Two of these centre the cassette's side walls in a wafer dryer's rotor. Datum: rotor axis and the front ring's back face; x points outward through the piece.

- The cassette's wall, with its play, runs at x = 79.25.
- The ring lies at z = 0, with a bore of radius 102 and a rim of radius 135. The disc lies at z = 154. The piece is fixed to both.
- Its middle plane lies at y = 12.
- The cassette slides in from z = 0 and may be off centre. Its plastic must not be scraped.
- At 3,200 rpm the wall pushes outward with up to 1,000 N, on top of the piece's own weight.
- Deionized water and acid traces, 60 °C.
- 400 a year.

The push is straight outward, so I set a 6 mm plate on edge, 36 mm deep in that direction. It is 316L, laser cut, and then its edges are milled, because a raw cut edge would rub the cassette.

At the ring's end the plate can't stand at the guiding line, which lies inside the bore. The foot therefore starts 25.5 mm further out, at x = 104.75. That clears the bore by about 3 mm, enough for a 2.5 mm weld, and the foot is 10.5 mm wide. From there the edge slopes in over 45.5 mm to the guiding line. The slope doubles as a long lead-in that centres the wall.

Much of the load is the plate's own weight at speed. Two 25.5 mm holes take out 49 g, or about 540 N at 3,200 rpm, and leave 5.25 mm on each side. They sit beyond the slope, where the plate has its full depth.

The part in CadQuery (millimetres):

```python
"""Side guide. Lying flat: guiding edge at x = 0, the ring's end at y = 0."""

import cadquery as cq

SPAN = 154
GUIDE_W, GUIDE_T, GUIDE_FOOT, GUIDE_LEAD = 36, 6, 10.5, 45.5
GUIDE_OUTLINE = [(GUIDE_W - GUIDE_FOOT, 0), (GUIDE_W, 0), (GUIDE_W, SPAN), (0, SPAN), (0, GUIDE_LEAD)]
GUIDE_HOLE_D, GUIDE_HOLE_Z = 25.5, (87.5, 135.5)

result = (
    cq.Workplane("XY")
    .polyline(GUIDE_OUTLINE)
    .close()
    .pushPoints([(GUIDE_W / 2, z) for z in GUIDE_HOLE_Z])
    .circle(GUIDE_HOLE_D / 2)
    .extrude(GUIDE_T / 2, both=True)
)
```
